Everything in a microwave plasma source stands on this plate and is cooled through it. Datum, mm: top Z0, X from case front, Y from tube axis.

Generator, 200 W: M4 at X20/78/136, Y-120/-62. Applicator feet: centred X16 and X198, screwed from below, M4 at X±7.5, Y±34. Air, 2 bar: in at the rear face, Y8; up to the foot at (198,8), back at (16,-8), both on 7x1.5 O-rings; out rearward at (177,-57) into a 65 long switch. Ports G1/8.

Copper water pipe, 10 mm, axis Z-5.5: along Y-106 to X55, radius 28 U-turn, corners (96,-50) and (126,-80), ending X167. Its 17 mm hexagon adapters end at X235 and X179; a 65 long switch follows the second.

Case floor: Z-18, X3 to 233.5, Y-128 to 50; M3 at X30/115/200, bracket M6 at X50/180, all Y-119/41. Rear panel: M4 at Y-121/-37/43, Z-9. Port load: 100 N at X-37. 150 a year.

The plate has to spread heat, carry load and pass air, so it is one piece of 6061-T6, milled and nickel plated, 229.5 x 176 x 18 mm. Copper would conduct better at more than three times the weight.

The pipe lies in a round-bottomed groove 10.1 mm wide, which leaves 0.05 mm a side for bonding and 7.4 mm of metal below. Air runs in straight 8.8 mm drillings at mid-thickness, with 4.6 mm of metal above and below. The longest is 163 mm, so it is gun drilled. A cross drilling joins it to the outlet, and the two open ends that aren't ports take R1/8 plugs. Short 5 mm risers meet the feet, in seats 1.15 mm deep that squeeze the 1.5 mm rings by 23%.

A bay 50 mm wide, open to the rear, holds both flow switches. Two notches 17.2 mm wide grip the adapters' hexagons, so tightening a fitting doesn't twist the pipe. The foot screws are counterbored from below to clear the case floor.

The part in CadQuery (millimetres):

```python
"""Cold plate. Base, heat spreader and air manifold. Its top face is z = 0."""

import math

import cadquery as cq

PORT = 9.728
CORE = {3: 2.5, 4: 3.3, 6: 5, PORT: 8.8}
CLEAR = {3: 3.4, 4: 4.5, 6: 6.6}
TAP_DEPTH = {3: 8, 4: 10, 6: 10, PORT: 10}
DRILL_DEPTH = {3: 10, 4: 12.5, 6: 13.5, PORT: 13}
HEAD_D, HEAD_DEPTH = 8, 4.5  # counterbore for M4
MOUTH_D = 4.2  # clears the cone of a countersunk M3 floor screw, which reaches through the sheet
LENGTH, WIDTH, HEIGHT = 235, 188, 122
AXIS_Z = HEIGHT / 2
FAR = 55
MID_Y = FAR - WIDTH / 2
SHEET = 1.5
BEND_R = 1.5
FOLD = BEND_R + SHEET
SEAM = 0.5
INNER_W = WIDTH - 2 * (SHEET + SEAM)
FLAT_W = INNER_W - 2 * FOLD
REAR = LENGTH - SHEET
CAVITY_L = 114
CHOKE_T = 11
FLANGE_T = 24
FLANGE_H = 83
FLANGE_X = 4
FLANGE_ROW = 7.5
CAVITY_X = FLANGE_X + FLANGE_T + 2 * CHOKE_T + CAVITY_L / 2
FOOT_SEAL_D, FOOT_SEAL_DEPTH = 10.2, 1.15
PLATE_TOP = AXIS_Z - FLANGE_H / 2
PLATE_L, PLATE_W, PLATE_T = REAR - FLANGE_X, FLAT_W - 2, PLATE_TOP - SHEET
PLATE_FAR = MID_Y + PLATE_W / 2
FRONT_X = FLANGE_X + FLANGE_T / 2
BACK_X = 2 * CAVITY_X - FRONT_X
FOOT_HOLES = [(dx, y) for dx in (-FLANGE_ROW, FLANGE_ROW) for y in (-34, 34)]
FOOT_SCREWS = [(x + dx, y) for x in (FRONT_X, BACK_X) for dx, y in FOOT_HOLES]
UNDER_ROWS = (MID_Y - 80, MID_Y + 80)
FLOOR_SCREWS = [(x, y) for x in (30, 115, 200) for y in UNDER_ROWS]
MOUNT_HOLES = [(x, y) for x in (50, 180) for y in UNDER_ROWS]  # M6 for the tool's bracket
PANEL_SCREWS = (MID_Y - 82, -37, MID_Y + 82)
PIPE_D = 10
PIPE_R = 28
PIPE_DEPTH = 5.5
BOND = 0.05
WATER_IN_Y = -106
WATER_OUT_Y = -80
AIR_OUT_Y = -57
LOOP_X, JOG_X = 55, 96
JOG = WATER_IN_Y + 2 * PIPE_R - WATER_OUT_Y
BAY_X = 177
BAY_Y = (WATER_OUT_Y + AIR_OUT_Y) / 2
BAY_W = 50
BAY_R = 5.5
ADAPTER_L, ADAPTER_CUP, ADAPTER_HEX = 20, 8, 17
ADAPTERS = [(LENGTH, WATER_IN_Y), (BAY_X + 2, WATER_OUT_Y)]
PIPE_ENDS = [(x - ADAPTER_L + ADAPTER_CUP, y) for x, y in ADAPTERS]
AIR_D = 5
AIR_Y = 8
CROSS_X = BAY_X - 13
OVERRUN = 3
GALLERIES = [  # mouth, way in, length
    ((REAR, AIR_Y), (-1, 0, 0), REAR - BACK_X + OVERRUN),  # in, to the inlet flange
    ((FLANGE_X, -AIR_Y), (1, 0, 0), CROSS_X - FLANGE_X + OVERRUN),  # back from the outlet flange
    ((CROSS_X, PLATE_FAR), (0, -1, 0), PLATE_FAR - AIR_OUT_Y + OVERRUN),  # across
    ((BAY_X, AIR_OUT_Y), (-1, 0, 0), BAY_X - CROSS_X + 2 * OVERRUN),  # out, through the flow switch
]
AIR_RISERS = [(FRONT_X, -AIR_Y), (BACK_X, AIR_Y)]
RISER_DEPTH = PLATE_T / 2 + 1
GEN_X = 85
GEN_Y = -91
GEN_HOLES = [(x, y) for x in (-65, -7, 51) for y in (-29, 29)]
GEN_SCREWS = [(GEN_X + x, GEN_Y + y) for x, y in GEN_HOLES]
FROM_LEFT = (False, True, False)

TOP = cq.Plane.named("XY")
UNDERSIDE = cq.Plane(origin=(0, 0, -PLATE_T), xDir=(1, 0, 0), normal=(0, 0, -1))
REAR_END = cq.Plane.named("YZ", origin=(REAR, 0, 0))


def on_face(body, face, places):
    return body.copyWorkplane(cq.Workplane(face)).pushPoints(places)


def tapped(body, face, places, size):
    body = on_face(body, face, places).hole(size, TAP_DEPTH[size])
    return on_face(body, face, places).hole(CORE[size], DRILL_DEPTH[size])


def from_below(places):
    """The underside's y axis points to -y."""
    return [(x, -y) for x, y in places]


def pipe_way():
    loop_y = WATER_IN_Y + 2 * PIPE_R
    t = PIPE_R * math.tan(math.radians(45 / 2))  # from a corner of the jog to the ends of its bend
    s = t * math.sqrt(0.5)
    return (
        cq.Workplane("XY")
        .moveTo(*PIPE_ENDS[0])
        .lineTo(LOOP_X, WATER_IN_Y)
        .threePointArc((LOOP_X - PIPE_R, WATER_IN_Y + PIPE_R), (LOOP_X, loop_y))
        .lineTo(JOG_X - t, loop_y)
        .tangentArcPoint((JOG_X + s, loop_y - s), relative=False)
        .lineTo(JOG_X + JOG - s, WATER_OUT_Y + s)
        .tangentArcPoint((JOG_X + JOG + t, WATER_OUT_Y), relative=False)
        .lineTo(*PIPE_ENDS[1])
        .wire()
    )


PIPE_MOUTH = cq.Plane(origin=(*PIPE_ENDS[0], 0), xDir=(0, 1, 0), normal=(1, 0, 0))


def block(x, y, width):
    return cq.Workplane("XY", origin=(x, y, -PLATE_T)).box(PLATE_L, width, PLATE_T, centered=FROM_LEFT)


def plate_blank():
    """Two notches hold the hexagons of the water adapters against the spanner."""
    blank = block(FLANGE_X, MID_Y, PLATE_W)
    blank = blank.cut(block(BAY_X, BAY_Y, BAY_W).edges("|Z").fillet(BAY_R))
    for x, y in ADAPTERS:
        notch = block(x - ADAPTER_L - OVERRUN, y, ADAPTER_HEX + 0.2).edges("|Z").fillet(BAY_R)
        blank = blank.cut(notch)
    return blank


pipe_groove = (
    cq.Workplane(PIPE_MOUTH)
    .slot2D(2 * PIPE_DEPTH + PIPE_D + 2 * BOND, PIPE_D + 2 * BOND, 90)
    .sweep(pipe_way())
)
plate = plate_blank().cut(pipe_groove)

for mouth, way, length in GALLERIES:
    face = cq.Plane(origin=(*mouth, -PLATE_T / 2), normal=cq.Vector(*way) * -1)
    plate = on_face(plate, face, [(0, 0)]).hole(CORE[PORT], length)
    plate = on_face(plate, face, [(0, 0)]).hole(PORT, TAP_DEPTH[PORT])

plate = on_face(plate, TOP, AIR_RISERS).cboreHole(AIR_D, FOOT_SEAL_D, FOOT_SEAL_DEPTH, RISER_DEPTH)
plate = tapped(plate, TOP, GEN_SCREWS, 4)
plate = on_face(plate, UNDERSIDE, from_below(FOOT_SCREWS)).cboreHole(CLEAR[4], HEAD_D, HEAD_DEPTH)
plate = tapped(plate, UNDERSIDE, from_below(FLOOR_SCREWS), 3)
plate = on_face(plate, UNDERSIDE, from_below(FLOOR_SCREWS)).cskHole(3, MOUTH_D, 90, 1)
plate = tapped(plate, UNDERSIDE, from_below(MOUNT_HOLES), 6)
plate = tapped(plate, REAR_END, [(y, -PLATE_T / 2) for y in PANEL_SCREWS], 4)

result = plate
```
